The plate on top of a robot's torso frame carries the turning head. Datum: the neck axis at the plate's underside, x aft, millimetres.

- A bearing housing sits below, with a 32 mm spigot 3.5 high and four M3 threads on a 39 circle, at 45° to x.
- A 6 mm pin turns with the head at radius 28, pointing aft when the head looks ahead. The plate must stop it 87° each way.
- The neck servo's lugs bear on the underside, and its 20 × 40.4 case rises past the plate, centred at (−54.15, 9.5). Its M4 screws come from below at x −59.15 and −49.15, y −15.25 and 34.25. It must come out forwards.
- Frame flanges below have M4 threads at x −52 and 38, y ±61.
- A collar on top is screwed from below at (48, 0) and (−16.4, ±45.1), size 4.2.

The drive can press the pin with 280 N. A sideways push on the head, 30 N about 200 above the plate, tilts the bearing housing with 6 N m. Room: 80 to each side, 95 ahead, 90 aft. 100 a year.

One flat sheet can locate the bearing, hold the servo and stop the head, so I laser-cut it from 4 mm 5052 aluminium, 132 × 150 mm. Four millimetres takes the housing's 3.5 mm spigot without letting it stand through, and gives the servo's M4 screws a full diameter of thread.

The stop is an arc slot, 6.8 mm wide, whose ends meet the pin at 87° each way. At 280 N the pin bears on 6 × 4 mm of slot end, about 12 MPa, so the sheet needs no insert. The push on the head bends the sheet beside the housing, where 21 mm is left between the slot's end and the housing's front. Even with all 6 N m on one side that is 6 × 6000 / (21 × 4²), about 107 MPa, and 5052-H32 yields at about 190.

The servo's opening runs out through the front edge, so the servo slides in and out forwards with the head's bearings left alone. It clears the case by 0.3 mm.

The spigot's hole is 32.2 mm. The frame and collar screws get plain 4.5 mm holes, because their threads lie in the neighbours.

The part in build123d (millimetres):

```python
"""Neck deck."""

import math
from build123d import *

SHOULDER_X = -7
CLEAR = {3: 3.4, 3.5: 3.8, 4: 4.5, 4.2: 4.5, 5: 5.5, 6: 6.6, 10: 10.5}
PLATE_T, PLATE_R = 4, 5
BEARING_D = 32
HOUSING_PCD = 39
MODULE = 1
WHEEL_TEETH = 72
NECK_TEETH = 36
GEAR_SLACK = 0.15  # added to the centre distances, which a laser sets
STOP_R = 28
STOP_PIN_D = 6
STOP_SLOT_W = 6.8
NECK_SLOT = (-87, 87)
SERVO_CASE = (40.4, 20)
SERVO_EAR = 2.5
SERVO_MIDDLE = 9.5
SERVO_HOLES = (49.5, 10)
CHEEK_Y = 80
CHEEK_HALF = 66
CHEEK_BOLT_Y = 61
CHEEK_TOP_PITCH = 90
COLLAR_LEG_R = 48
COLLAR_LEGS = (0, 110, -110)
DOWN = (Align.CENTER, Align.CENTER, Align.MAX)
SIDES = (-1, 1)  # left, right


def sin(degrees):
    return math.sin(math.radians(degrees))


def cos(degrees):
    return math.cos(math.radians(degrees))


def polar(radius, degrees):
    return radius * cos(degrees), radius * sin(degrees)


def circle_of(pcd, count, start=0):
    return [polar(pcd / 2, start + 360 * k / count) for k in range(count)]


def grid(wide, high, x=0, y=0):
    return [(x + i * wide / 2, y + j * high / 2) for i in SIDES for j in SIDES]


def moved(place, points):
    return [tuple((place * Pos(*point)).position)[:2] for point in points]


def holes(d, points, plane=Plane.XY, depth=None):
    """Holes that go depth into the plane, or right through a wall that lies at it."""
    with Locations(*[plane.location * Pos(*point) for point in points]):
        Cylinder(d / 2, depth or 30, align=DOWN if depth else Align.CENTER, mode=Mode.SUBTRACT)


CHEEK_TOPS = grid(CHEEK_TOP_PITCH, 2 * CHEEK_BOLT_Y, SHOULDER_X)
HOUSING_SCREWS = circle_of(HOUSING_PCD, 4, 45)
SERVO_SCREWS = grid(*SERVO_HOLES, SERVO_MIDDLE)
NECK_SERVO = Pos(-MODULE * (WHEEL_TEETH + NECK_TEETH) / 2 - GEAR_SLACK, 0, -SERVO_EAR) * Rot(0, 0, 90)


def spindle_seat(slot):
    """What a plate needs for a spindle unit: pilot, screws and the stop pin's slot."""
    holes(BEARING_D + 0.2, [(0, 0)])
    holes(CLEAR[3], HOUSING_SCREWS)
    spare = math.degrees((STOP_SLOT_W - STOP_PIN_D) / 2 / STOP_R)
    with BuildSketch() as arc:
        SlotArc(CenterArc((0, 0), STOP_R, slot[0] + spare, slot[1] - slot[0] - 2 * spare, mode=Mode.PRIVATE), STOP_SLOT_W)
    extrude(arc.sketch, amount=PLATE_T, both=True, mode=Mode.SUBTRACT)


with BuildPart() as deck:
    with BuildSketch() as outline:
        with Locations((SHOULDER_X, 0)):
            Rectangle(2 * CHEEK_HALF, 2 * CHEEK_Y - 2 * PLATE_R)
        with Locations(Pos(*moved(NECK_SERVO, [(SERVO_MIDDLE, SERVO_CASE[1])])[0])):  # the servo slides in from the front
            Rectangle(3 * SERVO_CASE[1] + 0.6, SERVO_CASE[0] + 0.6, mode=Mode.SUBTRACT)
        fillet([v for v in outline.vertices() if abs(v.Y) > CHEEK_BOLT_Y], 5)
    extrude(amount=PLATE_T)
    spindle_seat(NECK_SLOT)
    holes(4, moved(NECK_SERVO, SERVO_SCREWS))
    holes(CLEAR[4], CHEEK_TOPS + [polar(COLLAR_LEG_R, turn) for turn in COLLAR_LEGS])

result = deck.part
```
